- Turns a large target through 90 degrees; a crank drives it, and an arm on each end carries the target.
- Datum: the middle of the shaft.
- Bearings: 50 mm bore, centred at ±222. Seal lips for 50 mm run near ±249.
- Crank: 80 wide hub, 50 bore, centred at +164, with two opposite keyways for 14 x 9 keys, in line with the arms' bolts.
- Arms: start at ±264, with 33 mm square sockets whose corners have 2 mm radius. Two M8 bolts cross each, 15 and 40 mm from its start.
- Loads: 35.3 kN sideways at the crank; 3.38 kN m at the crank, half to each arm, if something blocks the target in mid-swing (35.3 kN less 8% of friction, on a lever of 104 mm).
- Bearings and seals are slid on from the ends.
- Wet outside. 40 a year.

The crank's force bends the shaft most: 35.3 x 58 x 386 / 444 = 1.78 kN m. With both keyways taken off, a 50 mm section sees about 193 N/mm², plus some 92 N/mm² of shear. Heat-treated 42CrMo4 bears that with room to spare.

Two keys are needed. They never share the load evenly, so they count as one and a half, and press on the hub's sides with 390 N/mm²; one alone would see 585. Crank and keys are of C45. The crank's yields at about 305 N/mm², but a keyway's side, backed by the hub, bears half as much again, some 457; the keys' drawn steel yields above 400. So both bear the first in the rare case of a blocked target, but not the second.

The ends are milled to 32.9 mm squares, 84 long, with 2 mm chamfers that clear the sockets' corners. They pass the torque by shape, so the M8 bolts in 9 mm holes mainly hold the arms on. A square's root sees 228 N/mm² of shear. The first bolt hole raises this locally, and needs a load test.

Cones from 44 mm, 8 long, lead bearings and seals on. Between them the shaft is ground to 49.96.

The part in CadQuery (millimetres):

```python
"""Lift shaft."""

import cadquery as cq

CLEAR = {3: 3.2, 5: 5.5, 6: 6.6, 8: 9, 10: 11, 12: 13}  # clearance holes by thread
HOUSING_X = 60
HOUSING = (460, 690, 257)
SHAFT_BORE, SHAFT_D, SHAFT_LENGTH = 50, 49.96, 696
SQUARE, SQUARE_EDGE, SQUARE_LENGTH, ARM_BOLT_X = 32.9, 2, 84, (15, 40)
SHAFT_CONE, SHAFT_NECK = 8, 44  # a cone of 20 degrees leads bearing and seal on
FLANGE_DEEP = 22
SPHERICAL = (75, 28)
INNER_W = 35
SPHERE_Z = SPHERICAL[1] / 2 - FLANGE_DEEP
THRUST_X = HOUSING[0] / 2 + SPHERE_Z - INNER_W / 2 - 0.5
CRANK_W = 80
CRANK_KEY = (14, 9, 80, 5.5)  # DIN 6885
CRANK_X = HOUSING_X + THRUST_X - CRANK_W / 2
ARM_ROOT = SHAFT_LENGTH / 2 - SQUARE_LENGTH
BOTH = (-1, 1)


def parallel_key(key):
    return cq.Workplane("XY").slot2D(key[2], key[0]).extrude(key[1])


KEY_X = CRANK_X - HOUSING_X
SHAFT_PROFILE = [(SHAFT_NECK, -ARM_ROOT), (SHAFT_D, SHAFT_CONE - ARM_ROOT), (SHAFT_D, ARM_ROOT - SHAFT_CONE), (SHAFT_NECK, ARM_ROOT)]


def shaft_square():
    """Along X from the shaft's shoulder; its chamfered corners clear the arm's round ones."""
    bar = cq.Workplane("YZ", origin=(ARM_ROOT, 0, 0)).rect(SQUARE, SQUARE).extrude(SQUARE_LENGTH)
    section = bar.edges("|X").chamfer(SQUARE_EDGE)
    return bar.faces(">X").edges().chamfer(SQUARE_EDGE).intersect(section)


square = shaft_square()
bolt_holes = (
    cq.Workplane("XY")
    .pushPoints([(s * (ARM_ROOT + x), 0) for s in BOTH for x in ARM_BOLT_X])
    .circle(CLEAR[8] / 2)
    .extrude(SHAFT_BORE, both=True)
)
key_seat = parallel_key(CRANK_KEY).translate((KEY_X, 0, SHAFT_BORE / 2 - CRANK_KEY[3]))

shaft = (
    cq.Workplane("XY")
    .polyline([(x, d / 2) for d, x in [(0, -ARM_ROOT), *SHAFT_PROFILE, (0, ARM_ROOT)]])
    .close()
    .revolve(360, (0, 0, 0), (1, 0, 0))
    .union(square)
    .union(square.mirror("YZ"))
    .cut(bolt_holes)
    .cut(key_seat)
    .cut(key_seat.rotate((0, 0, 0), (1, 0, 0), 180))
)

result = shaft
```
